When a hydrogen tank slides into a drone, its regulator plugs into this part, which passes the gas to a valve.

Datum: the regulator's shoulder, on the tank's axis. Depths run away from the tank.

- Regulator nose: 13.95 across, 14.5 long, its tip tapered to 10.95. It carries an O-ring of 1.5 mm cord in a groove 11.65 across, whose middle lies 7 mm from the shoulder.
- A 3 x 12 mm slotted spring pin must stand in the part from 10 to 22 deep, to open the nose's valve.
- Supply valve on the axis at the back, and a pressure sensor from below; both have M5 threads 4 mm long.
- Two fixed 8 mm guides at ±24 sideways. A wall lies 3 mm ahead of the datum and the guides' shoulders, 12 mm across, 15 mm behind it.
- The part must float 3 mm each way along the axis and at least 1 mm sideways. Springs of 15 mm diameter round the guides push it toward the tank.
- Hydrogen at 0.6 bar. Room: 60 mm to each side, 30 above; from the wall to 2 mm behind the datum a nut and its stud leave only 17 above.
- 100 a year.

Gas tightness and a good sealing bore call for solid metal, so I mill this from 6061 aluminium. At 0.6 bar the gas pushes with only 9 N, and the walls follow from the threads.

The bore is 14 mm, which squeezes the O-ring's cord from 1.5 to 1.175 mm, or 22%. It is 16 mm deep, 1.5 mm more than the nose. Its mouth is 17 mm across, which with the nose's own taper catches an offset of 3 mm. For the O-ring, though, a 45° chamfer all the way down to the bore is too steep: the ring stands out to 14.65 mm, or 14.8 mm if its cord is 0.08 mm thicker, and the sharp edge behind the 45° can cut it as a tank goes in, so that hydrogen leaks. So the chamfer ends at 15.1 mm across, and a 20° lead, 1.5 mm long, goes on from there to the 14 mm bore. Its edges are rounded to 0.5 mm, and it is finished as smooth as the bore. It ends 2.5 mm deep, well short of the O-ring's place at 7 mm.

Two ears, 68 mm across in all, take the guides. They are 12 mm thick, which leaves 3 mm of travel each way between wall and shoulders. Their 10.5 mm holes on 8 mm guides let the block shift 1.25 mm, and the nose centres it.

A 3 mm hole along the axis holds the spring pin and leads the gas on. The sensor's port meets it 23 mm deep, just behind the pin's end. The body round the bore is 28 x 26 mm and 36 mm long.

The part in CadQuery (millimetres):

```python
"""Manifold. The origin is the datum on the tank's axis; z runs away from the tank, and y points down."""

import cadquery as cq

PITCH = {3: 0.5, 4: 0.7, 5: 0.8, 6: 1.0}
NOSE_D = 14
MANIFOLD = (28, 26, 36)
MANIFOLD_EARS = (68, 12)
MANIFOLD_BORE = 16
SENSOR_AT = 23
SLEEVE_HOLE, NOSE_LEAD = 10.5, 1.5  # the manifold floats sideways on its sleeves, and the nose centres it
RING_LEAD = (15.1, 1.5, 0.5)  # the O-ring's smooth 20 degree lead, behind the chamfer: across, long, round of its edges
SLEEVE_X = 24
UP = (True, True, False)


def pin(place, d, start, end):
    """A round along the z of a place."""
    return cq.Workplane(place).workplane(offset=start).circle(d / 2).extrude(end - start)


def tapped(place, d, depth):
    """What a tap and its drill take away. The z of the place points out of the piece."""
    return pin(place, d, -depth, 0.5).union(pin(place, d - PITCH[d], -depth - 3 * PITCH[d], -depth))


SLEEVE_SPOTS = [(SLEEVE_X, 0), (-SLEEVE_X, 0)]
SENSOR_PORT = cq.Plane((0, MANIFOLD[1] / 2, SENSOR_AT), (1, 0, 0), (0, 1, 0))
MANIFOLD_TAPS = [(cq.Plane((0, 0, MANIFOLD[2]), (1, 0, 0), (0, 0, 1)), 5, 5.5), (SENSOR_PORT, 5, 5.5)]

ears = (
    cq.Workplane("XY")
    .box(MANIFOLD_EARS[0], MANIFOLD[1], MANIFOLD_EARS[1], centered=UP)
    .edges("|Z")
    .fillet(8)
    .faces(">Z")
    .workplane()
    .pushPoints(SLEEVE_SPOTS)
    .hole(SLEEVE_HOLE)
)
block = ears.union(cq.Workplane("XY").box(*MANIFOLD, centered=UP).edges("|Z").fillet(3))

# with its chamfer and the O-ring's lead
r, mouth, (across, long, edge) = NOSE_D / 2, NOSE_D / 2 + NOSE_LEAD, RING_LEAD
start = mouth - across / 2  # the chamfer is at 45 degrees
bore = (
    cq.Workplane("XZ")
    .polyline([(0, 0), (mouth, 0), (across / 2, start), (r, start + long), (r, MANIFOLD_BORE), (0, MANIFOLD_BORE)])
    .close()
    .revolve(360, (0, 0, 0), (0, 1, 0))
    .edges("%CIRCLE")
    .filter(lambda e: start / 2 < e.Center().z < MANIFOLD_BORE / 2)  # both ends of the lead
    .fillet(edge)
)

block = block.cut(bore).cut(pin(cq.Plane.XY(), 3, 0, MANIFOLD[2])).cut(pin(SENSOR_PORT, 2, -MANIFOLD[1] / 2, 0))
for place, d, depth in MANIFOLD_TAPS:
    block = block.cut(tapped(place, d, depth))

result = block
```
